This port carries liquid hydrogen at 20 K and up to 8 bar out of a spacecraft tank rack into the next module. Measure from the inner face of the end plate, outward positive. At -85 mm the port is welded to a bellows end of 25 x 1.5 mm. An insulating sleeve holds it: the sleeve's end face, 25 mm across, is at -70 mm, with an M22 x 1 internal thread to -56 mm and a plain 21 mm bore from there to +8 mm. Outside, a sprung seal in the next module slides over a 20 mm f8 spigot that must reach +24 mm. Little heat may pass from sleeve to port. Four are needed a year.

The port has to be weldable, tight at 20 K and smooth enough for a sliding hydrogen seal. Stainless steel 316 suits all three. It is turned and threaded in two set-ups, then the spigot is ground and lapped.

A 27 mm collar stops against the sleeve's end, and a 2 mm relief lets the M22 thread run up to it. Past the thread the port is 20 mm in the sleeve's 21 mm bore. The 0.5 mm gap all round keeps the metal off the sleeve, so heat must travel more than 50 mm along the sleeve to reach the thread.

The bore starts at 22 mm to match the bellows and narrows to 15 mm. That leaves 2.5 mm of wall in the spigot and 2.7 mm under the thread relief. At 8 bar the hoop stress in the spigot is 0.8 x 7.5 / 2.5 = 2.4 MPa. The last 3 mm taper to 18.4 mm, about 15° a side, to open the seal gently.

The model, in CadQuery:

```python
"""Feed port."""

import cadquery as cq

PIPE_D, PIPE_WALL = 25, 1.5
PIPE_BORE = PIPE_D - 2 * PIPE_WALL
PORT_D, PORT_L, PORT_TIP_D, PORT_TAPER = 20, 24, 18.4, 3  # a plain stab, 20 f8 as for a rod seal to ISO 5597, lapped
PORT_COLLAR_D, PORT_COLLAR, PORT_BACK, PORT_BORE = 27, 5, 85, 15
PORT_THREAD, PORT_THREAD_L, PORT_RELIEF_D, PORT_RELIEF = 22, 12, 20.4, 2  # M22 x 1
BREAK_L = 70
COLLAR_CHAMFER = 0.3

# Outside and inside as (diameter, z)
outside = [
    (PIPE_D, -PORT_BACK),
    (PIPE_D, -BREAK_L - PORT_COLLAR),
    (PORT_COLLAR_D, -BREAK_L - PORT_COLLAR),
    (PORT_COLLAR_D, -BREAK_L - COLLAR_CHAMFER),
    (PORT_COLLAR_D - 2 * COLLAR_CHAMFER, -BREAK_L),
    (PORT_RELIEF_D, -BREAK_L),
    (PORT_RELIEF_D, PORT_RELIEF - BREAK_L),
    (PORT_THREAD, PORT_RELIEF - BREAK_L),
    (PORT_THREAD, PORT_THREAD_L - BREAK_L - 1),
    (PORT_D, PORT_THREAD_L - BREAK_L),
    (PORT_D, PORT_L - PORT_TAPER),
    (PORT_TIP_D, PORT_L),
]
inside = [
    (PIPE_BORE, -PORT_BACK),
    (PIPE_BORE, 4 - PORT_BACK),
    (PORT_BORE, 10 - PORT_BACK),
    (PORT_BORE, PORT_L),
]

result = (
    cq.Workplane("XZ")
    .polyline([(d / 2, z) for d, z in outside + inside[::-1]])
    .close()
    .revolve(360, (0, 0, 0), (0, 1, 0))
)
```
